This is the lower deck of a 13-inch quadcopter: it lies on the four arm roots and carries the boards and the upper deck. From its centre, with the nose towards -y, M3 root screws come up at (±36.8, ±47.7) and (0, ±37.3) mm. Four more at (±15.7, ±42.4) run on into 5 mm standoffs, and other standoffs stand at (±18.25, -132.7) and (±10.4, 124.3). A board stack sits in the middle on a 30.5 mm square (M3) or a 20 mm square (M2), and other boards ahead and behind. All root and stack screws are driven from below at 1,800 N each, where no one can reach a nut. A 19 mm wide camera tilts at the nose, just ahead of the front standoffs. Each arm brings 12 N m of upward bending. We need 2,000 a year, for outdoor use.

The deck has to be stiff, light and flat, so it is 3 mm carbon-epoxy sheet, drilled and routed in one set-up.

- **Nuts:** ten 4.2 mm holes take press nuts for the six root screws and four stack screws. The holes have no countersink, so the whole 12.3 mm² of each head bears: 1,800 / 12.3 = 146 MPa.
- **Roots:** the plate widens into four lobes that reach 8 mm past the outer root screws. The inner standoff screws get close 3.1 mm holes because they also locate the arms.
- **Body:** 47 mm wide ahead of the lobes, which leaves 3.65 mm of sheet outside the front standoff holes.
- **Nose:** a 21 mm window, open to the front and 25.5 mm wide at its mouth, clears the camera by at least 1 mm a side.
- **Wires:** two 12 mm holes and rows of tie slots. The 2.5 mm slots need a 2 mm cutter; a 3 mm one can follow the outline.

CAD program (CadQuery, mm):

```python
"""Main plate. Lies on the arms and carries the boards, the standoffs and ten press nuts."""

from math import cos, radians, sin, sqrt, tan
import cadquery as cq

MAIN_T = 3
M2_HOLE = 2.1
M3_HOLE = 3.2
M3_CLOSE = 3.1  # for the four inner standoff screws, which also locate the arms
NUT_HOLE = 4.2  # only the crests bite, 0.05 deep; the mouth stays square to bear the whole head
WHEELBASE = 575
MOTOR_Y = 185.5
MOTOR_X = sqrt((WHEELBASE / 2) ** 2 - MOTOR_Y**2)
ARM_ANGLE = 37  # from the cross axis
ROOT_BOLT_AT = -229
KEY_BOLT_Y = 37.3
FRONT_POST = (18.25, -132.7)
INNER_POST = (15.7, 42.4)
REAR_POST = (10.4, 124.3)
WAIST_W, WAIST_R = 65.5, 4
LOBE_AT, LOBE_R = -221, 4.5
LOBE_SIDE, LOBE_SIDE_ANGLE = -10, 45  # the flank that runs to the waist: its corner across the arm, its slope in plan
LOBE_END, LOBE_END_ANGLE = 8, 25  # the flank that runs to the nose or tail
STACK, MIDI_STACK, MINI_STACK = 30.5, 25.5, 20  # FPV board squares: M3, M2, M2
TIE_W, TIE_SHORT, TIE_LONG, TIE_PITCH = 2.5, 13.5, 18.5, 8.7
STRAP_L, STRAP_W = 26, 5
BODY_W = 47
NOSE_Y, NOSE_R, NOSE_ROOT_R = -138.5, 5, 5
NOSE_GAP, NOSE_STEP_Y = 25.5, -129.5
WINDOW_W, WINDOW_Y, WINDOW_R = 21, -105.5, 5
STEP_R = 2
FRONT_MOUNT_Y, FRONT_TIES_Y = -78.7, -77
STACK_TIE_Y, STACK_TIE_L, STACK_TIE_W = 19, 16, 3
MAIN_TAIL_W, MAIN_TAIL_ROOT_R = 41, 8
MAIN_TAIL_TAPER_Y, MAIN_TAIL_Y, MAIN_TAIL_TIP_W, MAIN_TAIL_R = 124, 135, 26, 3
MAIN_FORK_W, MAIN_FORK_Y = 15, 126.5
REAR_MOUNT_Y, REAR_TIES_Y = 87.7, 91
WIRE_HOLE_D, WIRE_HOLES_Y = 12, (66, 112.5)


def on_arm(along, across=0):
    """A place on the rear right arm, in the frame's plan."""
    c, s = cos(radians(ARM_ANGLE)), sin(radians(ARM_ANGLE))
    return MOTOR_X + along * c - across * s, MOTOR_Y + along * s + across * c


def line_at(point, angle, x=None, y=None):
    """Where the line through a point at an angle reaches x, or y."""
    slope = tan(radians(angle))
    return (x, point[1] + (x - point[0]) * slope) if y is None else (point[0] + (y - point[1]) / slope, y)


def pair(x, y):
    return [(-x, y), (x, y)]


def four(x, y):
    return pair(x, -y) + pair(x, y)


def other_side(corners):
    return [(-x, y, r) for x, y, r in reversed(corners)]


def other_end(corners):
    return [(x, -y, r) for x, y, r in reversed(corners)]


def outline(corners):
    """A closed wire with straight edges between rounded corners."""
    points = [cq.Vector(x, y, 0) for x, y, _ in corners]
    wire = cq.Workplane("XY")
    for i, (_, _, r) in enumerate(corners):
        corner = points[i]
        back = (points[i - 1] - corner).normalized()
        ahead = (points[(i + 1) % len(points)] - corner).normalized()
        half_angle = back.getAngle(ahead) / 2
        start = corner + back * (r / tan(half_angle))
        middle = corner + (back + ahead).normalized() * (r / sin(half_angle) - r)
        end = corner + ahead * (r / tan(half_angle))
        wire = wire.lineTo(start.x, start.y) if i else wire.moveTo(start.x, start.y)
        wire = wire.threePointArc((middle.x, middle.y), (end.x, end.y))
    return wire.close()


SIDE_CORNER, END_CORNER = on_arm(LOBE_AT, LOBE_SIDE), on_arm(LOBE_AT, LOBE_END)
LOBE = [(*line_at(SIDE_CORNER, LOBE_SIDE_ANGLE, x=WAIST_W / 2), WAIST_R), (*SIDE_CORNER, LOBE_R), (*END_CORNER, LOBE_R)]
ROOT_BOLTS = four(*on_arm(ROOT_BOLT_AT))
KEY_BOLTS = [(0, -KEY_BOLT_Y), (0, KEY_BOLT_Y)]
STACK_BOLTS = four(STACK / 2, STACK / 2)  # heads run home under the main plate
INNER_POSTS = four(*INNER_POST)
END_POSTS = pair(*FRONT_POST) + pair(*REAR_POST)
MAIN_NUTS = ROOT_BOLTS + KEY_BOLTS + STACK_BOLTS


def board_mount(y, square):
    """Hole places for a square board centred at y."""
    return [(px, y + py) for px, py in four(square / 2, square / 2)]


step = (NOSE_GAP - WINDOW_W) / 2
nose = [
    (WINDOW_W / 2, WINDOW_Y, WINDOW_R),
    (WINDOW_W / 2, NOSE_STEP_Y + step, STEP_R),
    (NOSE_GAP / 2, NOSE_STEP_Y, STEP_R),
    (NOSE_GAP / 2, NOSE_Y, NOSE_R),
    (BODY_W / 2, NOSE_Y, NOSE_R),
]
front_lobe = other_end(LOBE + [(*line_at(END_CORNER, LOBE_END_ANGLE, x=BODY_W / 2), NOSE_ROOT_R)])
tail = [
    (*line_at(END_CORNER, LOBE_END_ANGLE, x=MAIN_TAIL_W / 2), MAIN_TAIL_ROOT_R),
    (MAIN_TAIL_W / 2, MAIN_TAIL_TAPER_Y, MAIN_TAIL_R),
    (MAIN_TAIL_TIP_W / 2, MAIN_TAIL_Y, MAIN_TAIL_R),
    (MAIN_FORK_W / 2, MAIN_TAIL_Y, MAIN_TAIL_R),
    (MAIN_FORK_W / 2, MAIN_FORK_Y, STEP_R),
]
half = nose + front_lobe + LOBE + tail
ties = [(0, FRONT_TIES_Y), (0, REAR_TIES_Y)]
short_ties = [(0, y + dy) for _, y in ties for dy in (-TIE_PITCH, TIE_PITCH)]

plate = outline(half + other_side(half)).extrude(MAIN_T)
plate = (
    plate.faces(">Z")
    .workplane(origin=(0, 0, 0))
    # boards
    .pushPoints(board_mount(FRONT_MOUNT_Y, STACK) + board_mount(REAR_MOUNT_Y, STACK))
    .hole(M3_HOLE)
    .pushPoints(
        board_mount(FRONT_MOUNT_Y, MIDI_STACK) + board_mount(FRONT_MOUNT_Y, MINI_STACK) + board_mount(0, MINI_STACK)
    )
    .hole(M2_HOLE)
    # cable ties and strap
    .pushPoints(ties)
    .slot2D(TIE_LONG, TIE_W)
    .cutBlind(-MAIN_T)
    .pushPoints(short_ties)
    .slot2D(TIE_SHORT, TIE_W)
    .cutBlind(-MAIN_T)
    .pushPoints([(0, 0)])
    .slot2D(STRAP_L, STRAP_W)
    .cutBlind(-MAIN_T)
    .pushPoints([(0, -STACK_TIE_Y), (0, STACK_TIE_Y)])
    .slot2D(STACK_TIE_L, STACK_TIE_W)
    .cutBlind(-MAIN_T)
    # wires
    .pushPoints([(0, y) for y in WIRE_HOLES_Y])
    .hole(WIRE_HOLE_D)
    # standoffs and press nuts
    .pushPoints(END_POSTS)
    .hole(M3_HOLE)
    .pushPoints(INNER_POSTS)
    .hole(M3_CLOSE)
    .pushPoints(MAIN_NUTS)
    .hole(NUT_HOLE)
)

result = plate
```
